Subject: drive wheel for a classroom robot, two for each robot, 10,000 a year.

Measure from the wheel's mid-plane, z = 0, with the outside at +z.

- Motor shaft: 5.4 mm diameter with two flats 3.7 apart. Its tip is at z = −2.6 and the flats run back 6.7 from there. The gearbox's collar ends at z = −9.8.
- Centre screw: 1.7 × 6 tapping, driven from outside into the shaft's end. Its head is 3.2 wide and 1.4 high, and must not stand proud.
- Tyre: a stretched rubber ring 7 wide. It needs a seat of 70 diameter with a central ridge 0.5 high and 3 wide at its base.

The shaft delivers up to 0.09 N m, and the floor pushes up to 10 N. Pupils pull the wheel off and refit it about ten times. Keep within z = 5 on the outside.

A disc with a shaped hub and a ridged rim, 10,000 times a year, is a job for moulded ABS. The mould parts at the crown of the tyre's ridge. The rim falls away by at least 1° on both sides, so each half releases it, and the tyre hides the parting line.

The hub is 9.5 across and grips the flats over 6.5. At stall each flat carries about 34 N on half its width, 2 × 6.5, or under 3 MPa on average. The socket has 0.05 of play at its bottom and opens by 0.5° of draft toward the mouth. The hub stops 0.7 short of the gearbox collar, so it can't rub.

A floor 1.2 thick takes the screw's clamp. The head sits 1.7 below the outer face in a 3.6 recess.

The rim wall is 1.6 and the web 1.8, near enough alike to cool evenly. The web has eight 8.6 holes.

The part in CadQuery (millimetres):

```python
"""Wheel."""

import math
import cadquery as cq

DRAFT, CORE_DRAFT = 1, 0.5
TRACK = 128
TYRE_W = 7
RIM_D, RIM_WALL, RIM_SLOPE = 70, 1.6, 0.6
LEDGE_W, LEDGE_H = 1.8, 0.9  # the step between rim and web, on the outside
RIDGE_H, RIDGE_W = 0.5, 3  # keeps the tyre on the rim
WEB_T = 1.8
WEB_HOLES, WEB_HOLE_D, WEB_HOLE_CIRCLE = 8, 8.6, 38
WEB_PAD_D, WEB_PAD_H = 16, 0.8
HUB_D, HUB_GRIP, HUB_FLOOR, HUB_PLAY = 9.5, 6.5, 1.2, 0.05
HUB_RECESS_D = 3.6
GEARBOX_Y = 44
CASE_T = 18.8
SMALL_HOLE = 1.9
SHAFT_D = 5.4
SHAFT_FLATS = 3.7
SHAFT_OUT = 8
SHAFT_END = CASE_T / 2 + SHAFT_OUT
HUB_SEAT = GEARBOX_Y + SHAFT_END - TRACK / 2  # where the shaft ends, from the wheel's middle


def lean(height, degrees=DRAFT):
    return height * math.tan(math.radians(degrees))


def rim_line(radius):
    """The tyre's seat from one face to the other, with its draft and its ridge."""
    half = [(radius - lean(TYRE_W / 2), TYRE_W / 2), (radius, RIDGE_W / 2), (radius + RIDGE_H, RIDGE_H)]
    return half + [(radius + RIDGE_H + lean(RIDGE_H), 0)] + [(r, -z) for r, z in half[::-1]]


mouth, face, inside, web = HUB_SEAT - HUB_GRIP, WEB_T / 2 + WEB_PAD_H, RIM_D / 2 - RIM_WALL, WEB_T / 2
wider = HUB_PLAY / 2 + lean(HUB_GRIP, CORE_DRAFT)
steps = [
    (inside, TYRE_W / 2),
    (inside - RIM_SLOPE / 2, web + LEDGE_H),
    (inside - RIM_SLOPE / 2 - LEDGE_W, web + LEDGE_H),
    (inside - RIM_SLOPE - LEDGE_W, web),
]
outline = [
    *rim_line(RIM_D / 2)[::-1],
    *steps,
    (WEB_PAD_D / 2 + 0.8, web),
    (WEB_PAD_D / 2 - 0.4, face),
    (HUB_RECESS_D / 2, face),
    (HUB_RECESS_D / 2 - 0.05, HUB_SEAT + HUB_FLOOR),
    (SMALL_HOLE / 2, HUB_SEAT + HUB_FLOOR),
    (SMALL_HOLE / 2, mouth),
    (HUB_D / 2 - lean(HUB_GRIP), mouth),
    (HUB_D / 2, -web),
    (inside - RIM_SLOPE, -web),
    (inside, -TYRE_W / 2),
]
section = (
    cq.Sketch()
    .polygon(outline + outline[:1])
    .vertices()
    .filter(lambda v: abs(abs(v.Y) - web) < 0.01)
    .fillet(0.8)
    .reset()
    .vertices()
    .filter(lambda v: abs(abs(v.Y) - web - LEDGE_H) < 0.01 and v.X > WEB_PAD_D)
    .fillet(0.4)
    .reset()
    .vertices()
    .filter(lambda v: abs(abs(v.Y) - TYRE_W / 2) < 0.01 and HUB_D < v.X < inside + 0.01)
    .fillet(0.5)
    .reset()
)
wheel = cq.Workplane("XZ").placeSketch(section).revolve(360, (0, 0, 0), (0, 1, 0))

# takes the shaft's two flats
bore = cq.Sketch().circle(SHAFT_D / 2 + wider).rect(SHAFT_FLATS + 2 * wider, HUB_D, mode="i")
wheel = wheel.cut(
    cq.Workplane("XY").workplane(offset=mouth).placeSketch(bore).extrude(HUB_GRIP, taper=CORE_DRAFT)
)
wheel = wheel.newObject(wheel.faces("<Z").val().innerWires()[0].Edges()).chamfer(0.4)

web_hole = cq.Solid.makeCone(WEB_HOLE_D / 2 - 0.05, WEB_HOLE_D / 2 + 0.05, WEB_T)
wheel = wheel.cut(
    cq.Workplane("XY")
    .workplane(offset=-web)
    .polarArray(WEB_HOLE_CIRCLE / 2, 0, 360, WEB_HOLES)
    .eachpoint(lambda loc: web_hole.moved(loc))
)

result = wheel
```
